- Housing of a hollow robot joint drive: it holds motor, bearings and gear in line and mounts them in an arm casting. 1,000 a year.
- Datum: the casting's mounting face, z = 0, load side positive.
- Casting: bore 121 mm; twelve M5 screws on a 132 mm circle, from 15° in steps of 30°, also pass through the gear; a 3 mm pin on that circle at 90°.
- Gear unit: outer ring 142 mm, seated at z = 8, with a 121 mm register bore. Two extra M5 screws at 0° and 180° hold it on the bench.
- Stator: 107 mm outside, iron from z = −16 to 0, bonded in, with 3 mm end turns.
- Shaft bearings 40 × 52 × 7 at z = −4 to 3 and 17.5 to 24.5; an oil seal of 50 mm outside between them.
- The rotor turns round the rear bearing and leaves 58 mm inside.
- Brake: 107 mm register at z = −22, held by three M3 screws on a 114 mm circle at 0°, 120° and 240°.
- Joint torque up to 484 N m; motor heat must reach the casting. The motor's earth wire ends at the stator and must earth the casting too.

Every working surface is round and must share one axis, so the frame is turned. 6061 carries the stator's heat to the casting.

A flange of 146 × 8 mm is clamped between gear and casting. The twelve M5 screws hold the joint by friction, 12 × 6 kN × 0.15 × 0.066 m = 713 N m against 484 N m, so the frame's threads carry none of it.

A 6 mm web joins the outer sleeve to a hub of 57 mm outside. The hub reaches back into the rotor with 0.5 mm to spare, so the rear bearing takes almost no extra length: the whole frame is 46.5 mm long. The bearing seats are 52.03 mm, which leaves room for retaining compound, and the 50 mm bore between them gives both bearings a shoulder.

The sleeve is about 7 mm thick, enough for a radial M4 screw that bites the stator's iron and so joins the frame to the motor's earth wire. It also takes the three M3 threads in its end.

The frame is black anodised, and that layer insulates: on the M4 thread or on the flange's face it could cut the motor's earth off from the casting. So the M4 hole is plugged and the whole mounting face at z = 0 masked in the bath, and both stay bare. The twelve M5 screws press the bare face on the casting with 12 × 6 kN = 72 kN. The casting's designer is asked to keep the machined seat under it, 148 mm across, free of paint.

CAD program (CadQuery, mm):

```python
"""Large frame."""

import math
import cadquery as cq

LEAD_IN = 0.5
SLIP = 0.04  # off a turned pilot's diameter
SEAT_SLIP = 0.1  # off an actuator's diameter, in its milled seat
BEARING_BOND = 0.03
PITCH = {3: 0.5}
CLEARANCE = {5: 5.5}

mount_pcd = 132
gear, screw = 38, 5
flange_d, flange = 146, 8
body_d, stator_d = 121, 107
stack = 16
bearing_d, bearing_w = 52, 7
brake = 18
cap_screw = 35

MOUNT_HOLES = 12
PILOT = 2  # depth of the registers
END_TURNS = 3
SEAL_WIDTH = 4
STATOR_SCREW, STATOR_SCREW_ANGLE = 4, 60
CAP_SCREW = 3
DOWEL_D = 3
DOWEL_ANGLE = 90
GEAR_SCREW_ANGLES = (0, 180)
CAP_SCREW_ANGLES = (0, 120, 240)

out = flange + gear  # output face
web = (flange - 4, flange + PILOT)
iron = (web[0] - 1 - END_TURNS - stack, web[0] - 1 - END_TURNS)
frame_end = iron[0] - END_TURNS - 1 - PILOT
brake_end = frame_end - brake
board_seat = brake_end - 1.5
rear = board_seat - 9
guard_seat = out - 2
wave_start = guard_seat - SEAL_WIDTH - 1 - round(gear / 3)
land = (flange - 5, wave_start - 1.5 - bearing_w)  # between the two bearings
seal_r = bearing_d / 2 - 1
hub_r = bearing_d / 2 + 2.5
cap_pcd = (body_d + stator_d) / 2


def polar(radius, angle, z=0):
    return (radius * math.cos(math.radians(angle)), radius * math.sin(math.radians(angle)), z)


# The section from its outside and inside contours, both with z rising
body, pilot, rim = (body_d - SEAT_SLIP) / 2, (body_d - SLIP) / 2, flange_d / 2
stator, seat = stator_d / 2, (bearing_d + BEARING_BOND) / 2
back, front, c = land[0] - bearing_w, land[1] + bearing_w, LEAD_IN
outside = [
    (body - c, frame_end), (body, frame_end + c), (body, 0),
    (rim - c, 0), (rim, c), (rim, flange - c), (rim - c, flange),
    (pilot, flange), (pilot, web[1] - c), (pilot - c, web[1]),
    (hub_r, web[1]), (hub_r, front),
]
inside = [
    (stator + c, frame_end), (stator, frame_end + c), (stator, iron[1]),
    (stator - 1, iron[1]), (stator - 1, web[0]), (hub_r, web[0]), (hub_r, back),
    (seat + c, back), (seat, back + c), (seat, land[0]),
    (seal_r, land[0]), (seal_r, land[1]),
    (seat, land[1]), (seat, front - c), (seat + c, front),
]

# Black anodised, but bare in the M4 thread and on the mounting face at z = 0: through them the motor's earth wire earths the casting
frame = (
    cq.Workplane("XZ")
    .polyline(outside + inside[::-1])
    .close()
    .revolve(360, (0, 0, 0), (0, 1, 0))
)

# Flange: mounting holes, dowel hole and gear screws
mount_holes = (
    cq.Workplane("XY")
    .polarArray(mount_pcd / 2, 180 / MOUNT_HOLES, 360, MOUNT_HOLES)
    .circle(CLEARANCE[screw] / 2)
    .extrude(flange)
)
dowel_hole = (
    cq.Workplane("XY")
    .pushPoints([polar(mount_pcd / 2, DOWEL_ANGLE)])
    .circle((DOWEL_D + 0.2) / 2)
    .extrude(flange)
)
gear_screws = (
    cq.Workplane("XY")
    .pushPoints([polar(mount_pcd / 2, angle) for angle in GEAR_SCREW_ANGLES])
    .circle(screw / 2)
    .extrude(flange)
)
frame = frame.cut(mount_holes).cut(dowel_hole).cut(gear_screws)

# Blind threads for the cap, drilled three pitches deeper
thread_depth = cap_screw - (frame_end - rear) + 1
cap_points = [polar(cap_pcd / 2, angle) for angle in CAP_SCREW_ANGLES]
cap_plane = cq.Workplane("XY", origin=(0, 0, frame_end))
cap_threads = cap_plane.pushPoints(cap_points).circle(CAP_SCREW / 2).extrude(thread_depth)
cap_cores = (
    cap_plane.pushPoints(cap_points)
    .circle((CAP_SCREW - PITCH[CAP_SCREW]) / 2)
    .extrude(thread_depth + 3 * PITCH[CAP_SCREW])
)
frame = frame.cut(cap_threads).cut(cap_cores)

# Radial stator screw
stator_screw_plane = cq.Plane(
    origin=polar(body_d / 2, STATOR_SCREW_ANGLE, sum(iron) / 2),
    xDir=(0, 0, 1),
    normal=polar(1, STATOR_SCREW_ANGLE),
)
stator_screw = (
    cq.Workplane(stator_screw_plane)
    .circle(STATOR_SCREW / 2)
    .extrude(-((body_d - stator_d) / 2 + 0.1))
)
frame = frame.cut(stator_screw)

result = frame
```
